A flameproof steel tub, 426 mm wide inside, needs a flat frame round its top on which a screwed lid can seal; 200 are built a year. Measured aft from the inside of the front wall, the frame ends at 1,134, two 8 mm bulkheads meet it from below at 484 and 606, and the lid's M8 screws stand 200 either side of the middle in rows of twelve from 17 to 1,114, with four more across each end at 58 and 132 either side. The lid's seal runs 184 either side of the middle and from 33 to 1,098; a battery of 290 × 390 and equipment shelves 352 wide must pass inside it, the joint must be at least 25 wide outside it, 3 mm of solid metal must remain under any hole above a chamber, and each bar of explosion pressure lifts the lid with 39 kN.

The lid joint must stay flat and no screw hole may open a chamber. I cut the frame by laser from 20 mm S235, which welds to the tub, and grind its top to 19.5 mm after welding, because the heat pulls it out of flat.

Three openings, 360 mm wide with 10 mm corners, pass the 352 mm shelves with 4 mm to spare each side and stay inside the seal. Between them, 22 mm webs cover the bulkheads and leave room for their welds.

The 32 M8 threads are blind: tapped 12.5 mm and drilled 14.4 mm deep. With a drill point of about 2 mm, 19.5 − 14.4 − 2 leaves 3.1 mm of steel. Each bar of pressure puts 39 / 32 = 1.2 kN on a screw.

The model, in FreeCAD:

```python
"""Tub rim. x: from the middle, y: aft, with the inside of the front wall at y = -534, z: up from the frame's underside."""

import FreeCAD as App
import Part
from FreeCAD import Vector

UP = Vector(0, 0, 1)


def level(spots, z):
    return [Vector(p[0], p[1], z) for p in spots]


HULL_X = 225
NOSE_Y = -540
LEDGE_Y = 600
BELLY_T = 6
WALL_T = 12
RIM_T = 19.5
INNER_X = HULL_X - WALL_T
HATCH_X, HATCHES = 180, [(-497, -62), (-40, 62), (84, 560)]
LID_SCREWS = [(s * 200, -517 + 1097 * k / 11) for s in (1, -1) for k in range(12)] + [(x, y) for x in (-132, -58, 58, 132) for y in (-517, 580)]
PITCH = {3: 0.5, 4: 0.7, 5: 0.8, 6: 1, 8: 1.25, 10: 1.5, 12: 1.75, 16: 2}


def oblong(x0, x1, y0, y1, t, r=0):
    box = Part.makeBox(x1 - x0, y1 - y0, t, Vector(x0, y0, 0))
    if r:
        uprights = [e for e in box.Edges if e.BoundBox.ZLength > t / 2]
        box = box.makeFillet(r, uprights)
    return box


def drill(shape, spots, out, d, depth):
    """Holes into the face that looks toward out."""
    return shape.cut([Part.makeCylinder(d / 2, depth, p, -out) for p in spots])


def tap(shape, spots, out, d, depth, drilled=None):
    """Blind threads, with the tap drill three pitches deeper unless its depth is given."""
    shape = drill(shape, spots, out, d, depth)
    return drill(shape, spots, out, d - PITCH[d], drilled or depth + 3 * PITCH[d])


def rim_blank(t):
    rim = oblong(-INNER_X, INNER_X, NOSE_Y + BELLY_T, LEDGE_Y, t)
    return rim.cut([oblong(-HATCH_X, HATCH_X, *ends, t, 10) for ends in HATCHES])


blank = rim_blank(RIM_T)
rim = tap(blank, level(LID_SCREWS, RIM_T), UP, 8, 12.5, drilled=14.4)  # blind: GB 3836 wants 3 of steel between the drill's point and a chamber

result = rim
Part.show(result)
```
